Twelve coils, four in series in each phase, drive a 2 kW servo motor; 240,000 are needed a year. The drive's voltage sets 15 turns a coil. Each is wound on a plastic former round one tooth. Radii are from the motor's axis, offsets from the tooth's centre line.

- The former's sides lie 4.8 mm to each side; its flanges leave 28.4 to 40.4 mm free.
- A film 0.25 mm thick, on a plane 15° from the centre line, parts the coil from its neighbour.
- The iron is 90 mm long. End turns may stand 11 mm beyond it in front and 10 mm behind.
- Behind, a 1.6 mm board takes the two ends through 1.9 mm holes, 29.3 mm out along the tooth's centre line with 5.65 mm offset, and 39.5 mm out with 8.59 mm on the other side.
- Current: 12.05 A continuous, 36.15 A peak.

The thickest wire that gives 15 turns in this wedge-shaped room keeps the loss low. I take 1.6 mm enamelled copper, 1.64 mm outside: 12.05 A / 2.01 mm² = 6.0 A/mm².

The turns lie in layers of seven, five and three, at 1.7 mm pitch, each in the hollows of the layer below. Seven rows take 11.84 of the 12.0 mm between the flanges. A fourth turn in the top layer would have its centre only about 0.5 mm from the film, less than the wire's radius, so three is the limit there.

With an odd number of layers the wire starts near the axis and finishes near the yoke, where the board's holes are. In front each turn crosses in a half circle. Behind, it steps to the next row over the turns below it. The end turns stand 9.6 mm beyond the iron in front and 9.1 mm behind. Both ends rise straight through the board for soldering.

The part in FreeCAD (millimetres):

```python
"""Coil. Fifteen turns in three layers, which fill 41% of the slot with copper. Its z points to the rear, where both ends rise to the connection board."""

from math import radians, sin

import FreeCAD as App
import Part
from FreeCAD import Vector

STACK_L = 90
END_PLAY = 0.2
FENCE_H = 10
ENAMELLED_D = 1.64
WIRE_PITCH, FIRST_LAYER, OUTER_ROW, TURN_R = 1.7, 5.65, 39.5, 3
LAYER_TURNS, REAR_TIERS = (7, 5, 3), (0, 0, 0, 0, 0, 0, 1, 2, 1, 1, 1, 3, 3, 3)  # at the rear each turn crosses over so many others
BOARD_T = 1.6


def conductors():
    """Where the wire lies beside the tooth, in the order of winding: (along the tooth, across it). Each layer lies in the hollows of the one below and runs back over it."""
    spots = []
    for layer, turns in enumerate(LAYER_TURNS):
        rows = [OUTER_ROW - (k + layer % 2 / 2) * WIRE_PITCH for k in range(turns)]
        spots += [(u, way * (FIRST_LAYER + layer * WIRE_PITCH * sin(radians(60)))) for u in (rows if layer % 2 else rows[::-1]) for way in (-1, 1)]
    return spots


COIL_TAIL = STACK_L + FENCE_H + BOARD_T + 0.8


def coil_wire():
    """The wire from end to end. At the front each turn crosses in a half circle, at the rear it moves on to the next row."""
    spots = conductors()
    up = Vector(0, 0, 1)
    bulge = 1 - sin(radians(45))  # from a corner to the middle of its arc, along each leg, for a radius of 1
    last = Vector(*spots[0], COIL_TAIL)
    edges = []
    for k in range(len(spots) - 1):
        (along, across), (next_along, next_across) = spots[k:k + 2]
        if k % 2:
            z = STACK_L + END_PLAY + TURN_R + REAR_TIERS[k // 2] * WIRE_PITCH
            start, end = Vector(along, across, z), Vector(next_along, next_across, z)
            leaving = TURN_R + abs(across) - FIRST_LAYER
            arriving = TURN_R + abs(next_across) - FIRST_LAYER
            way = (end - start).normalize()
            a, b = start - up * leaving, start + way * leaving
            c, d = end - way * arriving, end - up * arriving
            edges += [
                Part.LineSegment(last, a).toShape(),
                Part.Arc(a, start + (way - up) * (leaving * bulge), b).toShape(),
                Part.LineSegment(b, c).toShape(),
                Part.Arc(c, end - (way + up) * (arriving * bulge), d).toShape(),
            ]
            last = d
        else:
            a = Vector(along, across, -END_PLAY)
            b = Vector(next_along, next_across, -END_PLAY)
            edges += [
                Part.LineSegment(last, a).toShape(),
                Part.Arc(a, Vector(along, 0, -END_PLAY - abs(across)), b).toShape(),
            ]
            last = b
    edges.append(Part.LineSegment(last, Vector(*spots[-1], COIL_TAIL)).toShape())
    return Part.Wire(edges)


wire = coil_wire()
profile = Part.Wire([Part.makeCircle(ENAMELLED_D / 2, Vector(*conductors()[0], COIL_TAIL))])
coil = wire.makePipeShell([profile], True, False)

result = coil
Part.show(result)
```
